Design the base of the vacuum slide valve and its safety catch on the lifter's handle.

It lies on a block. Measure from its top under the valve's middle, x right along the valve, y rearward. The top spans x = -51 to 23 and y = -26 to 17. Two M6 screws stand out of it by 6 mm, at (0, -11) and (0, 7).

On the base stand two valve uprights, each 9.5 mm by 28 mm, centred at x = -53.8 and 53.8. Each has two M4 threads in its foot, at y = -8 and 8.

At (-50, 27) a brass bush with a 9 mm seat guides the catch's stem upright. The stem and its 9 mm clip move down by 6 mm below the base.

The valve is pushed along x with an estimated 30 N, about 50 mm up. Wet and gritty; 300 a year.

Everything on this plate is a hole at a given place, so it is laser-cut from 7.9 mm aluminium, then drilled, tapped and reamed. There are no bends.

The main part is 117 x 36 mm, just long enough to carry both uprights to their outer faces. An ear at the left rear carries the catch's bush. It has to reach behind the block, since stem and clip move below the plate: with the bush at y = 27, the 9 mm clip passes the block's rear face with 5.5 mm to spare.

The thickness gives the M6 screws thread for all of their 6 mm, so no nuts are needed under the valve. It also gives the bush a seat 7.9 mm long, which keeps the stem upright.

The uprights' M4 screws come from below and are countersunk. The left pair partly overlaps the block, and raised heads there would hold the plate off it.

The model, in CadQuery:

```python
"""Valve base. Its origin lies under the middle of the spool."""

import cadquery as cq

PLATE_8 = 7.94
PLATE_10 = 9.53
CLEAR = {3: 3.2, 4: 4.5, 5: 5.5, 6: 6.6, 8: 9, 12: 13}
SUNK_HEAD = 2.24  # ISO 10642 head, in diameters
STAY_X = 139
FRONT_SCREWS = (-823, -805)
SPOOL_Y = -812
SPOOL_SPAN = 98
SPOOL_HALF = SPOOL_SPAN / 2 + PLATE_10
UPRIGHT_SCREW = 8
VALVE_BASE = (-830, -794)
CATCH_X = -189
CATCH_Y = -785
CATCH_BUSH_SEAT = 9

front, back = (y - SPOOL_Y for y in VALVE_BASE)
ear_x, ear_y = CATCH_X + STAY_X + 10, CATCH_Y - SPOOL_Y + 10

result = (
    cq.Workplane("XY")
    .polyline([(-SPOOL_HALF, front), (SPOOL_HALF, front), (SPOOL_HALF, back), (ear_x, back), (ear_x, ear_y), (-SPOOL_HALF, ear_y)])
    .close()
    .extrude(PLATE_8)
    .edges("|Z")
    .fillet(2.5)
    .faces(">Z")
    .workplane(origin=(0, 0, 0))
    .pushPoints([(0, y - SPOOL_Y) for y in FRONT_SCREWS])
    .hole(6)
    .faces("<Z")
    .workplane(origin=(0, 0, 0))
    .rarray(2 * SPOOL_HALF - PLATE_10, 2 * UPRIGHT_SCREW, 2, 2)
    .cskHole(CLEAR[4], SUNK_HEAD * 4, 90)
    .faces(">Z")
    .workplane(origin=(0, 0, 0))
    .pushPoints([(CATCH_X + STAY_X, CATCH_Y - SPOOL_Y)])
    .hole(CATCH_BUSH_SEAT)
)
```
